Along the right side of a drone's body, a removable back cover and two fixed back shells meet the side shell edge to edge, 108 mm above the wing's chord plane; this part joins them from inside. With y forward from the body's datum, the shells' inner face at that height lies 159 mm from the centreline at y = -557, 181 mm at y = 0 and 92 mm at y = 951, and the part must follow it over that whole length. Six M3 screws hold the cover, evenly spaced from y = -375 to 370 and 116 mm above the chord plane, and their nut plates, 14 mm across, are bonded to this part's inner face. The shells are 1.6 mm PPSU; petrol and oil may reach the joint, and 40 are needed a year.

Two 1.6 mm edges give glue almost nothing to hold, so the joint needs a lap behind it. The strip reaches 14 mm below the seam and 16 mm above it. The upper part is wider because it carries the screws, whose centres lie 8 mm above the seam.

It curves in plan and in section, so I thermoform it over the body's own shape. PPSU matches the shells: it bears petrol and oil, and grows with heat as they do, which spares a bond 1.5 m long. At 1.6 mm it is as thick as the shells.

Its outer face lies 0.1 mm inside theirs, for the adhesive on the side shell and the two fixed back shells. Under the cover, which must come off again, the gap takes a sealant that peels. Six 3.4 mm holes, drilled in a jig, pass the M3 screws to the nut plates behind.

The model, in FreeCAD:

```python
"""Right lap strip."""

import math

import FreeCAD as App
import Part
from FreeCAD import Vector

SEAM = 0.09  # half the bond line between an upper and a lower skin
BOND = 0.1  # bond line round ribs, frames and coamings
BODY = ((-700, 150, 250, 60), (-560, 168, 260, 116), (-400, 183, 267, 168), (-200, 190, 270, 190), (200, 190, 270, 190), (450, 184, 252, 160), (700, 165, 205, 84), (960, 125, 135, 52))
BACK_Z = 108  # the back sits on the shoulders along this water line
LAP_STRIP, LAP_BELOW, LAP_ABOVE = 1.6, 14, 16  # a strip inside each shoulder's edge carries the back
COVER_SCREWS_Y = (-375, 370, 6)
FULL = {1: 0.45, -1: 0.8}  # back and belly: 0 is an ellipse, 1 a rectangle
THICK_PLY = 6
FIREWALL_PLY = 8
FIREWALL_Y = -565
NOSE_FRAME_Y = 957
METRIC = {3: (0.5, 3.4, 5.5, 5.7, 1.65, 2.5, 5.5, 2.4, 4), 4: (0.7, 4.5, 7, 7.6, 2.2, 3, 7, 3.2, 5), 5: (0.8, 5.5, 8.5, 9.5, 2.75, 4, 8, 4.7, 6.2), 6: (1, 6.6, 10, 10.5, 3.3, 5, 10, 5.2, 7)}
CLEAR = {d: row[1] for d, row in METRIC.items()}


def fair(rows, s):
    """The rows' values at s, on smooth curves that never overshoot them and run on straight past the ends."""
    k = min(max(sum(row[0] <= s for row in rows) - 1, 0), len(rows) - 2)
    step = rows[k + 1][0] - rows[k][0]
    t = min(max((s - rows[k][0]) / step, 0), 1)
    past = s - rows[k][0] - t * step
    values = []
    for i in range(1, len(rows[0])):
        rates = [(b[i] - a[i]) / (b[0] - a[0]) for a, b in zip(rows, rows[1:])]
        slopes = [rates[0], *(2 * p * q / (p + q) if p * q > 0 else 0 for p, q in zip(rates, rates[1:])), rates[-1]]
        a, b, p, q = rows[k][i], rows[k + 1][i], slopes[k], slopes[k + 1]
        values.append((1 + 2 * t) * (1 - t) ** 2 * a + t * (1 - t) ** 2 * step * p + t * t * (3 - 2 * t) * b + t * t * (t - 1) * step * q + past * (p if past < 0 else q))
    return values


def spread(start, end, count):
    return [start + (end - start) * k / (count - 1) for k in range(count)]


def hull_height(side, x, y):
    half, back, belly = fair(BODY, y)
    across = min(abs(x) / half, 1) ** 2
    return side * (SEAM + (back if side > 0 else belly) * math.sqrt((1 - across) / (1 - FULL[side] * across)))


def curve(points):
    spline = Part.BSplineCurve()
    spline.interpolate(Points=points, Parameters=[float(k) for k in range(len(points))])
    return spline.toShape()


def water_line(y, z, out=0):
    """The point of the body's right side at that height, standing out from the shell's inner face."""
    half, back, _ = fair(BODY, y)
    high = ((z - SEAM) / back) ** 2
    x = half * math.sqrt((1 - high) / (1 - FULL[1] * high))
    _, normal = on_hull(1, x, y)
    return Vector(x + out / normal.x, y, z)


def on_hull(side, x, y):
    """The point of the hull at x, y and the outward normal there."""
    point = Vector(x, y, hull_height(side, x, y))
    normal = Vector(hull_height(side, x - 0.5, y) - hull_height(side, x + 0.5, y), hull_height(side, x, y - 0.5) - hull_height(side, x, y + 0.5), 1)
    normal.normalize()
    return point, normal * side


COVER_SCREWS = [on_hull(1, water_line(y, BACK_Z + LAP_ABOVE / 2).x, y) for y in spread(*COVER_SCREWS_Y)]
LAP_FROM, LAP_TO, LAP_IN = FIREWALL_Y + FIREWALL_PLY, NOSE_FRAME_Y - THICK_PLY, -BOND - LAP_STRIP

sections = []
for y in spread(LAP_FROM, LAP_TO, 40):
    outer, inner = ([water_line(y, z, out) for z in spread(BACK_Z - LAP_BELOW, BACK_Z + LAP_ABOVE, 5)] for out in (-BOND, LAP_IN))
    sections.append(Part.Wire([curve(outer), Part.makeLine(outer[-1], inner[-1]), curve(inner), Part.makeLine(inner[0], outer[0])]))
strip = Part.makeLoft(sections, True, False, False, 8)
for point, normal in COVER_SCREWS:
    strip = strip.cut(Part.makeCylinder(CLEAR[3] / 2, 10, point - normal * 5, normal))

result = strip
Part.show(result)
```
